- Six push keys for a handheld measuring instrument, each closing a contact on the circuit board below.
- Datum: pad centre on the board's upper face.
- Cover: ceiling 4.6 mm above the board, outer face 7 mm above it. Its six openings are 6 x 14 mm, three across at 12 mm pitch and two rows 18 mm apart.
- Board contacts lie under the middle of each opening. Conductive carbon pills, 3 mm across and 0.5 thick, are supplied to bridge them.
- A finger should feel a clear stroke at about 3 N, and the key must return by itself.
- Room: a neighbouring key's rim begins 17.85 mm ahead of the centre; cover bosses stand 20.6 mm to either side.
- Dust and oil from fingers must not reach the contacts past the keys.
- 2,000 pads a year, used at 0 to 40 °C.

Return spring, seal and six keys can be one piece if the material is elastic, so the pad is silicone, compression moulded over the carbon pills.

Each key hangs on a web sloping at 45°. The web measures 0.72 mm vertically, so 0.72 x cos 45° = 0.5 mm through. I estimate 3 N to press it, still to be tested. The pill sits 0.7 mm above the board, which is the stroke. Keys stand 1.5 mm proud of the cover, so 0.8 mm still shows when pressed.

The frame round the keys is 4.75 mm high in a 4.6 mm space. The cover squeezes it by 0.15 mm, and that closes the way in past the keys for dust and oil. Its outer rim is 0.9 mm wide, which makes the pad 33.3 x 35.3 mm and keeps it 0.2 mm off the next key's rim.

Keys are 0.25 mm clear of the openings all round. Vents 1.5 x 0.4 mm under the frame let air out when a key goes down.

CAD program (CadQuery, mm):

```python
"""Key pad."""

import cadquery as cq

WIDTH = 63.5
HEIGHT = 46
COVER_WALL = 2.4
CEILING = HEIGHT - COVER_WALL
KEY_W = 5.5
KEY_L = 13.5
KEY_R = 0.8
KEY_PITCH_X = 12
KEY_PITCH_Y = 18
PAD_KEYS = [(i * KEY_PITCH_X, j * KEY_PITCH_Y) for j in (0.5, -0.5) for i in (-1, 0, 1)]
KEY_PROUD = 1.5
KEY_WEB, KEY_RIM, KEY_TRAVEL, KEY_VENT, PILL_D, PILL_T, PILL_PROUD = 1, 0.9, 0.7, 0.4, 3, 0.5, 0.2
KEY_SKIN, KEY_SQUEEZE = 0.72, 0.15  # a 0.5 web at 45 degrees in 30 Shore A gives about 3 N
BOARD_TOP = 39


def oblong(width, length, radius, z, high, taper=0):
    outline = cq.Sketch().rect(width, length).vertices().fillet(radius)
    return cq.Workplane("XY", origin=(0, 0, z)).placeSketch(outline).extrude(high, taper=taper)


def oblong_key(more, z, high, taper=0):
    return oblong(KEY_W + 2 * more, KEY_L + 2 * more, KEY_R + more, z, high, taper)


def foot(more, high):
    return oblong(
        2 * KEY_PITCH_X + KEY_W + 2 * more, KEY_PITCH_Y + KEY_L + 2 * more, KEY_R + more, 0, high
    )


def at_keys(body):
    return cq.Workplane("XY").pushPoints(PAD_KEYS).eachpoint(body.val())


def keys():
    """Keys on sloping webs, in a rim that the cover presses on the board; a carbon pill sits under each."""
    web_z = 1.9
    rim_h = CEILING - BOARD_TOP + KEY_SQUEEZE
    rim = foot(KEY_WEB + KEY_RIM, rim_h).cut(at_keys(oblong_key(KEY_WEB, 0, rim_h)))

    web = (
        oblong_key(KEY_WEB, web_z - KEY_SKIN, KEY_SKIN)
        .union(oblong_key(KEY_WEB, web_z, KEY_WEB, taper=45))
        .cut(oblong_key(KEY_WEB, web_z - KEY_SKIN, KEY_WEB, taper=45))
    )
    cap = (
        oblong_key(0, web_z + KEY_WEB, HEIGHT + KEY_PROUD - BOARD_TOP - web_z - KEY_WEB)
        .faces(">Z")
        .edges()
        .fillet(0.6)
    )
    boss_z = KEY_TRAVEL + PILL_PROUD
    boss = (
        cq.Workplane("XY", origin=(0, 0, boss_z))
        .circle((PILL_D + 1.2) / 2)
        .workplane(offset=web_z + 0.5 - boss_z)
        .circle((PILL_D + 1.6) / 2)
        .loft(ruled=True)
    )
    pill = cq.Workplane("XY", origin=(0, 0, KEY_TRAVEL)).circle(PILL_D / 2).extrude(PILL_T)
    key = web.union(cap).union(boss).cut(pill)

    # air vents
    vents = (
        cq.Workplane("XY")
        .rarray(1, KEY_PITCH_Y, 1, 2)
        .rect(2 * WIDTH, 1.5)
        .extrude(KEY_VENT)
    )
    return rim.union(at_keys(key)).cut(vents)


result = keys()
```
